One hand opens and shuts a laboratory shaker's lid by this handle, at 1,000 instruments a year. It stands on the lid's front wall, 2.5 mm of plastic with a flat area 150 mm wide and 38 mm high from the rim up, which has two 3.4 mm holes 106 mm apart, 27 mm above the rim. Opening takes less than 10 N, but with the lid fully open somebody may lean on the handle with 50 N, along the wall and square to the line between the holes; it is wiped with 70% ethanol.

I make the handle a bow on two feet, 110 mm apart, with its centre line 26 mm high. Its middle leaves almost 24 mm to the wall, enough for fingers.

The section is an oval that grows from 4.5 x 7.5 mm in the middle to 8 x 9 mm at the feet. The slim middle is pleasant to hold, and the feet need width for their threads and for the load. As a beam on two feet, the bow sees 50 x 110 / 4 = 1,375 N mm. Over π x 4.5 x 7.5² / 32 = 25 mm³ that is 55 MPa, which stainless 304 bears easily.

Each foot also has to resist 25 N at 26 mm. With 4.5 mm from its edge to the screw, that pulls the screw with 25 x 26 / 4.5 = 144 N.

A bent bar would keep one section throughout, so I have the tapering bow investment cast and then polished. Blind M3 holes in the flat feet, tapped 3.8 mm deep, take screws from inside the lid, so none show outside.

The model, in CadQuery:

```python
"""Handle."""

from math import atan2, cos, degrees, radians, sin
import cadquery as cq

HANDLE_SPAN = 110
HANDLE_RISE = 26
HANDLE_HOLES = 106
HANDLE_MIDDLE, HANDLE_END = (4.5, 7.5), (8, 9)
HANDLE_TAP = (3.8, 4.6)  # depths tapped and drilled


def turned(outline):
    """A round piece from its (diameter, z) corners."""
    return (
        cq.Workplane("XZ")
        .polyline([(d / 2, z) for d, z in outline])
        .close()
        .revolve(360, (0, 0), (0, 1))
    )


def blind_m3(tapped, drilled):
    return turned([(0, 0), (3, 0), (3, tapped), (2.5, tapped), (2.5, drilled), (0, drilled + 0.75)])


def handle_bow():
    """A bow of oval section that swells toward its feet on z = 0."""
    r = (HANDLE_SPAN ** 2 / 4 + HANDLE_RISE ** 2) / (2 * HANDLE_RISE)
    foot = degrees(atan2(HANDLE_SPAN / 2, r - HANDLE_RISE))
    sections = []
    for angle in range(-60, 61, 15):
        s, c = sin(radians(angle)), cos(radians(angle))
        plane = cq.Plane(
            origin=(r * s, 0, HANDLE_RISE - r + r * c),
            xDir=(-s, 0, -c),
            normal=(c, 0, -s),
        )
        radii = [(m + (e - m) * (angle / foot) ** 2) / 2 for m, e in zip(HANDLE_MIDDLE, HANDLE_END)]
        sections.append(cq.Workplane(plane).ellipse(*radii).val())
    bow = cq.Workplane(obj=cq.Solid.makeLoft(sections))
    above = cq.Workplane("XY").box(
        2 * HANDLE_SPAN, HANDLE_SPAN, 2 * HANDLE_RISE, centered=(True, True, False)
    )
    return bow.intersect(above)


tap = blind_m3(*HANDLE_TAP)

result = (
    handle_bow()
    .cut(tap.translate((-HANDLE_HOLES / 2, 0, 0)))
    .cut(tap.translate((HANDLE_HOLES / 2, 0, 0)))
)
```
